Each rotor of an 87 g indoor drone needs something that keeps its blades off walls. Heights from the floor, radii from the rotor's axis, angles from the outward direction, in mm and degrees.
- Mounts on a round socket, 10.8 across at z 15, narrowing by 1.5 degrees a side above that, top at z 20.5. Struts join it within 56 degrees of the inboard side.
- The socket has a lug on each side, 0.4 proud, z 15 to 18.8, from 26 degrees back to a face that leaves the socket's wall 2.3 outward of the axis and leans outward by 40 degrees.
- Motor: 8.5 across, up to z 32.8.
- Blades: tips at radius 38, z 36.8 to 37.8. The next rotor's axis is 81.5 away.
- Reach: at most 50.
- Goal: a wall met at 1 m/s, 44 mJ, without blade contact.
- On and off by hand, no tools.
- Two million a year, as light as possible.

Only the outer side can meet a flat wall, so the guard is an arc of 124 degrees, which stays out of the nose camera's view and leaves the crowded inner side free. I mould it in PA6, which bends and springs back.

The ring is 2.5 x 3.3 mm and hollow from below, to save mass and fill evenly. It runs 9.2 mm outside the tips. Two spokes, 79 degrees apart, rise to it from the clip. A brace at radius 23.3 and a short middle rib tie them, and beyond the brace they taper to stay almost 6 mm clear of the blades.

The clip wraps 232 degrees of the socket with a bore 0.2 mm smaller. A window in each arm hooks behind a lug until a flared lip is lifted. Its edge stands 0.1 mm behind the line where the lug's face leaves the socket. It is square, because a slanted edge would lock the slide; the lug's own lean lets the arm swing over it. A slide on each side forms the windows.

The 1 m/s goal sets the gap and the sections. A 2.1 mm ring only 3.2 mm outside the tips, on spokes of 2.2 x 3.5 mm, gives an estimated 1.2 mm/N: its gap closes at 2.7 N and 4.3 mJ, about 0.3 m/s on one guard. So the ring goes out to 49.8 of the 50 mm allowed. The longer spokes alone would soften the guard to about 1.5 mm/N; the 2.5 mm ring and spokes of 2.5 x 4.2 mm are about 1.9 times as stiff in section, which brings it to an estimated 0.8 mm/N. The gap of 9.2 mm then closes at 9.2 / 0.8 = 11.5 N and 11.5 x 9.2 / 2 = 53 mJ, so the goal is met. The spokes rise as they bend, by about 5 mm at that load, and stay under the blades. The hit stresses them to an estimated 32 MPa; moist PA6 yields at about 40. The price is about 0.6 g a guard: with all four the drone brings 45 mJ to the wall, which the guard still takes.

CAD program (CadQuery, mm):

```python
"""Guard."""

from math import cos, radians, sin, tan
import cadquery as cq

FIT = 0.1  # play between mouldings
SIDES = (1, -1)
MOTOR_D = 8.5
PARTING_Z = 15
SOCKET_D = 10.8
SOCKET_DRAFT = 1.5
LUG_TOP = 18.8
LUG_ANGLE = 26
LUG_BACK = 2.3  # where the lug's leaning face leaves the socket's wall
RING_R, RING_CENTRE, RING_W, RING_Z, RING_H, RING_SPAN, RING_TILT = 48.5, 0, 2.5, 33.5, 3.3, 124, 3  # 9.2 outside the blades' tips, to take a wall at 1 m/s
SPOKE_ANGLE, SPOKE_Z, SPOKE_KNEE, SPOKE_BEND_R, SPOKE_RISE = 39.5, 10.5, 17, 11, 39.5
SPOKE_W, SPOKE_TOP_W, SPOKE_H, GROOVE_W, GROOVE_H = 2.5, 2.2, 4.2, 0.7, 1.6
SPOKE_END_H = 3.3  # beyond the brace each spoke tapers to this at the ring, so that its back keeps clear of the blades' tips
ROOT_W, ROOT_L = 4, 2.4  # each spoke flares into the clip
SPOKE_REACH = RING_R + RING_CENTRE * cos(radians(SPOKE_ANGLE)) + RING_W / 2 - 0.25
BRACE_R, BRACE_W, BRACE_Z, BRACE_H, NODE_D, NODE_SHIFT = 23.3, 1.3, 12.3, 3.3, 3.6, 0.6
CLIP_BORE, CLIP_D, CLIP_Z, CLIP_TOP, CLIP_SPAN = SOCKET_D - 0.2, 13, 11, 21.3, 232
LIP_L, LIP_T, LIP_ANGLE = 2.8, 1.1, 138


def turned(body, angle):
    return body.rotate((0, 0, 0), (0, 0, 1), angle)


def cylinder(radius, height):
    return cq.Workplane("XY").circle(radius).extrude(height)


def cone(low, high, height, place=(0, 0, 0)):
    return cq.Workplane(obj=cq.Solid.makeCone(low, high, height, cq.Vector(*place)))


def lug_plan(play=0.0, reach=8.0):
    """Where a lug lies, on the +y side of a motor's axis with +x outward; with play, the guard's window for it."""
    angle, back, inner, outer = radians(LUG_ANGLE) - 2 * play / SOCKET_D, LUG_BACK - play, MOTOR_D / 2, CLIP_D / 2 + 0.3
    return [(back, reach), (back, inner * 0.85), *[(r * cos(angle), r * sin(angle)) for r in (inner, outer)], (outer * cos(angle), reach)]


def spoke_line(reach):
    """A spoke's underside in the XZ plane: level, round a knee, and straight up to the ring."""
    rise = radians(SPOKE_RISE)
    tangent = SPOKE_BEND_R * tan(rise / 2)
    knee = SPOKE_KNEE + tangent
    return (
        cq.Workplane("XZ")
        .moveTo(CLIP_BORE / 2 - 1, SPOKE_Z)
        .lineTo(SPOKE_KNEE, SPOKE_Z)
        .tangentArcPoint((knee + tangent * cos(rise), SPOKE_Z + tangent * sin(rise)), relative=False)
        .lineTo(reach, SPOKE_Z + (reach - knee) * tan(rise))
        .wire()
        .val()
    )


def spoke_bar(low, high, width, top_width, reach):
    return (
        cq.Workplane("YZ", origin=(CLIP_BORE / 2 - 1, 0, 0))
        .polyline(trapezoid(0, SPOKE_Z + low, width, top_width, high - low))
        .close()
        .sweep(spoke_line(reach))
    )


def bar_section(points, rounded=0.0):
    """A section (radius, height); its upper corners may be rounded."""
    section = cq.Sketch().polygon([*points, points[0]])
    if rounded:
        section = section.vertices(">Y").fillet(rounded).reset()
    return section


def arc_bar(points, span, rounded=0.0):
    """A section (radius, height) turned through an angle, evenly about +x; its upper corners may be rounded."""
    bar = cq.Workplane("XZ").placeSketch(bar_section(points, rounded)).revolve(span, (0, 0, 0), (0, 1, 0))
    return turned(bar, -span / 2)


def ring_bar(points, span, rounded=0.0):
    """An upright section (radius, height) carried along the ring, which climbs a little toward its middle."""
    section = bar_section(points, rounded)
    sections = []
    for k in range(-6, 7):
        angle = radians(span * k / 12)
        origin = (RING_CENTRE, 0, (RING_CENTRE + RING_R * cos(angle)) * tan(radians(RING_TILT)))
        plane = cq.Plane(origin, (cos(angle), sin(angle), 0), (sin(angle), -cos(angle), 0))
        sections.append(section.moved(cq.Location(plane)))
    return cq.Workplane("XY").placeSketch(*sections).loft()


def trapezoid(r, z, width, top_width, height):
    return [(r - width / 2, z), (r + width / 2, z), (r + top_width / 2, z + height), (r - top_width / 2, z + height)]


def guard_grooves():
    """The ring and the spokes are hollow from below."""
    groove = (
        spoke_bar(-0.5, GROOVE_H, GROOVE_W + 0.1, GROOVE_W - 0.1, RING_R + 2)
        .intersect(cylinder(SPOKE_REACH - 0.9, RING_Z + 3))
        .cut(cylinder(CLIP_D / 2 + 0.3, RING_Z))
        # a web on each side of the node's pocket
        .cut(cq.Workplane("XY", origin=(BRACE_R, 0, 0)).box(NODE_D - 0.4, NODE_D, RING_Z, centered=(True, True, False)))
    )
    hollows = ring_bar(trapezoid(RING_R, RING_Z - 0.3, GROOVE_W + 0.1, GROOVE_W - 0.1, GROOVE_H + 0.9), RING_SPAN - 2.4)
    gap = cq.Workplane("XY", origin=(RING_R, 0, RING_Z)).box(10, SPOKE_W + 1.2, 12)
    for s in SIDES:
        hollows = hollows.cut(turned(gap, s * SPOKE_ANGLE))
    for s in SIDES:
        pocket = cone(NODE_D / 2 - 0.8, NODE_D / 2 - 0.9, BRACE_H + 0.3, (BRACE_R, -s * NODE_SHIFT, BRACE_Z - 1.5))
        hollows = hollows.union(turned(groove, s * SPOKE_ANGLE)).union(turned(pocket, s * SPOKE_ANGLE))
    return hollows


def clip_bore(top=CLIP_TOP + 1):
    """It tapers as the motor's socket does."""
    low, high = [CLIP_BORE / 2 + (PARTING_Z - z) * tan(radians(SOCKET_DRAFT)) for z in (0, top)]
    return cone(low, high, top)


def lug_windows():
    """A window in each arm of the clip; its square edge hooks behind the socket's lug, until a lip is lifted."""
    window = (
        cq.Workplane("XY", origin=(0, 0, PARTING_Z - FIT))
        .polyline(lug_plan(FIT))
        .close()
        .extrude(LUG_TOP - PARTING_Z + 2 * FIT)
    )
    return [window, window.mirror("XZ")]


def make_guard():
    back = [(r, spoke_line(r).endPoint().z + height / cos(radians(SPOKE_RISE))) for r, height in ((BRACE_R + NODE_D, SPOKE_H), (RING_R, SPOKE_END_H))]
    relief = cq.Workplane("XZ").polyline([*back, (back[0][0], back[1][1])]).close().extrude(SPOKE_W, both=True)
    root_low, root_high = [
        trapezoid(0, SPOKE_Z + 0.05, width, width - SPOKE_W + SPOKE_TOP_W, SPOKE_H - 0.1) for width in (ROOT_W, SPOKE_W - 0.1)
    ]
    root = (
        cq.Workplane("YZ", origin=(CLIP_BORE / 2, 0, 0))
        .polyline(root_low)
        .close()
        .workplane(offset=ROOT_L)
        .polyline(root_high)
        .close()
        .loft()
    )
    spoke = (
        spoke_bar(0, SPOKE_H, SPOKE_W, SPOKE_TOP_W, RING_R + 4)
        .cut(relief)
        .union(root)
        .intersect(cylinder(SPOKE_REACH, RING_Z + RING_H + 0.6))
    )

    # the spoke swells where the brace meets it
    node = spoke_bar(0.05, SPOKE_H - 0.05, 2 * NODE_D, 2 * NODE_D, RING_R).intersect(
        cone(NODE_D / 2 + 0.1, NODE_D / 2 - 0.1, 9, (BRACE_R, -NODE_SHIFT, SPOKE_Z))
    )
    node = turned(node, SPOKE_ANGLE)

    rib = spoke_bar(0.1, 2.2, BRACE_W, BRACE_W - 0.2, RING_R).intersect(cylinder(BRACE_R + 0.3, BRACE_Z + BRACE_H - 0.2))

    guard = ring_bar(trapezoid(RING_R, RING_Z, RING_W, RING_W - 0.2, RING_H), RING_SPAN, rounded=0.8)
    for s in SIDES:
        guard = guard.union(turned(spoke, s * SPOKE_ANGLE))
    guard = (
        guard.union(arc_bar(trapezoid(BRACE_R, BRACE_Z, BRACE_W, BRACE_W - 0.2, BRACE_H), 2 * SPOKE_ANGLE, rounded=0.4))
        .union(rib)
        .union(node)
        .union(node.mirror("XZ"))
    )

    # The clip: two thirds of a sleeve, with a flared lip at each end as its lead-in
    guard = guard.union(
        arc_bar([(CLIP_BORE / 2 - 1, CLIP_Z), (CLIP_D / 2, CLIP_Z), (CLIP_D / 2 - 0.15, CLIP_TOP), (CLIP_BORE / 2 - 1, CLIP_TOP)], CLIP_SPAN, rounded=0.5)
    )
    lip = (
        cq.Workplane("XY")
        .slot2D(LIP_L, LIP_T)
        .extrude(CLIP_TOP - CLIP_Z - 0.5, taper=0.6)
        .translate((LIP_L / 2 - LIP_T / 2, 0, CLIP_Z + 0.1))
    )
    for s in SIDES:
        flared = turned(lip, s * (LIP_ANGLE - CLIP_SPAN / 2)).translate(((CLIP_BORE + CLIP_D) / 4, 0, 0))
        guard = guard.union(turned(flared, s * CLIP_SPAN / 2))

    for tool in (clip_bore(), guard_grooves(), *lug_windows()):
        guard = guard.cut(tool)
    return guard


result = make_guard()
```
